Four of these hold up the lift deck of a small warehouse robot, so the shop needs 4,000 a year.

- Foot: a machined pad on an aluminium casting, with an M12 thread through 20 mm of metal. Nothing may stick out below.
- Head: the underside of a 10 mm deck plate, 103 mm above the pad. An M8 x 20 countersunk screw comes down through the plate.
- The deck must sit level on all four.
- Load on one post when the robot stops hard with a raised, full tote: about 500 N down and 60 N sideways at the head.
- Dry indoor use. It is fitted by hand with ordinary spanners.

The post has to screw into the casting, so I want flats for a spanner along its length. Hexagon bar in S235, 22 across flats, brings them with no milling and leaves a broad shoulder round an M12 stud.

The bar is sawn, then the stud and both seating faces are turned. Turning sets the 103 mm between faces, and that is what keeps the deck level. The stud is 17 long, so it ends 3 mm short of the casting's underside. A relief of 9.4 diameter and 3 long at its root lets the shoulder pull down flat.

That relief is the weakest section. If the stud alone took the side load, 60 N × 103 mm / 81 mm³ would give 76 MPa, a third of yield. The head is tapped M8 with 16 mm of thread, and the screw uses 10. Zinc plating is enough indoors.

The model, in FreeCAD:

```python
"""Post."""

import FreeCAD as App
import Part
from FreeCAD import Vector
from math import cos, pi, radians, sin, tan

Z = Vector(0, 0, 1)
PITCH = {3: 0.5, 4: 0.7, 5: 0.8, 6: 1.0, 8: 1.25, 12: 1.75}
POST_FLATS = 22
POST_STUD = 12
POST_STUD_L = 17
POST_Z = 45
DECK_Z0 = 148


def tapped(at, along, size, depth):
    """A blind hole is drilled four pitches deeper than its thread."""
    r = round(size - PITCH[size] + 0.01, 1) / 2
    drilled = depth + 4 * PITCH[size]
    thread = Part.makeCylinder(size / 2, depth, at, along)
    drill = Part.makeCylinder(r, drilled, at, along)
    tip = Part.makeCone(r, 0, r / tan(radians(59)), at + along * drilled, along)
    return thread.multiFuse([drill, tip]).removeSplitter()


def rod(d, z0, z1):
    return Part.makeCylinder(d / 2, z1 - z0, Vector(0, 0, z0))


POST_L, POST_RELIEF = DECK_Z0 - POST_Z, (9.4, 3)
POST_HOLE = tapped(Vector(0, 0, POST_L), -Z, 8, 16)
POST_END = Part.makeCone(POST_STUD / 2 - 1.3, POST_STUD / 2, 1.3, Vector(0, 0, -POST_STUD_L))

corner = POST_FLATS / 2 / cos(pi / 6)
points = [Vector(corner * cos(i * pi / 3), corner * sin(i * pi / 3), 0) for i in range(6)]
post = Part.Face(Part.makePolygon(points + points[:1])).extrude(Z * POST_L)
post = post.multiFuse([
    rod(POST_RELIEF[0], -POST_RELIEF[1], 0),
    rod(POST_STUD, 1.3 - POST_STUD_L, -POST_RELIEF[1]),
    POST_END,
]).removeSplitter()
post = post.cut(POST_HOLE)

result = post
Part.show(result)
```
